When a test table's cradle runs past its travel, a hardened pin on it must land on something that gives. Design that something.

It sits on a vertical arm face. Two 12 mm steel pins stand out of the face, 92 and 120 mm straight below the cradle's axis. The lower is a plain dowel, 34 mm long. The upper is a shoulder screw, whose 18 mm head, 8 mm high, begins 26.8 mm from the face and must hold the part on.

The striking pin is 20 mm thick and circles at 122 mm radius, its end 4 mm from the arm's face. The cradle carries two of them, one for each direction, and each comes from its own side. Limit switches act up to 93° of travel; there the striker's centre is still 27 mm to the side of the two pins' line. Contact must come after that. The motors can push with 2.8 kN at the striker. One per table, 20 a year.

At 93° the striker's surface is 17 mm from the pins' line, so the block's half width must be less than that. I make it 25 mm wide. Contact then comes at 95.4°, with the striker level with the lower dowel. The dowel takes the blow, and 6.4 mm of polyurethane lies between steel and steel.

The block is 56 mm long and 35 mm high, which covers the dowel's end and lets the striker land on about 31 mm of its length. Both holes are 12.1 mm for an easy fit. The upper one has a 19 mm counterbore, 8 mm deep, that leaves 27 mm under the screw's head. The head starts at 26.8 mm, so it squeezes the block by 0.2 mm and holds it without rattle.

Hard polyurethane (TPU) yields and recovers. At 20 a year I mill it from bar in two set-ups, as a mould would never pay.

The model, in FreeCAD:

```python
"""Pitch buffer; z = 0 on the arm's face, y up, the origin 106 mm below the cradle's axis."""

import FreeCAD as App
import Part
from FreeCAD import Vector

BUFFER_L = 56
BUFFER_W = 25
BUFFER_H = 35
BUFFER_DOWEL, BUFFER_BOLT = [(0, -14)], [(0, 14)]
BUFFER_PIN_D = 12
BUFFER_HEAD = 18
BUFFER_SUNK = 8
length = BUFFER_W
width = BUFFER_L
height = BUFFER_H
corner = 3

piece = Part.makeBox(length, width, height, Vector(-length / 2, -width / 2, 0))
piece = piece.makeFillet(corner, [e for e in piece.Edges if e.BoundBox.ZLength > height / 2])

for x, y in BUFFER_DOWEL + BUFFER_BOLT:
    piece = piece.cut(Part.makeCylinder((BUFFER_PIN_D + 0.1) / 2, height, Vector(x, y, 0)))
for x, y in BUFFER_BOLT:
    piece = piece.cut(Part.makeCylinder((BUFFER_HEAD + 1) / 2, BUFFER_SUNK, Vector(x, y, height - BUFFER_SUNK)))

result = piece
Part.show(result)
```
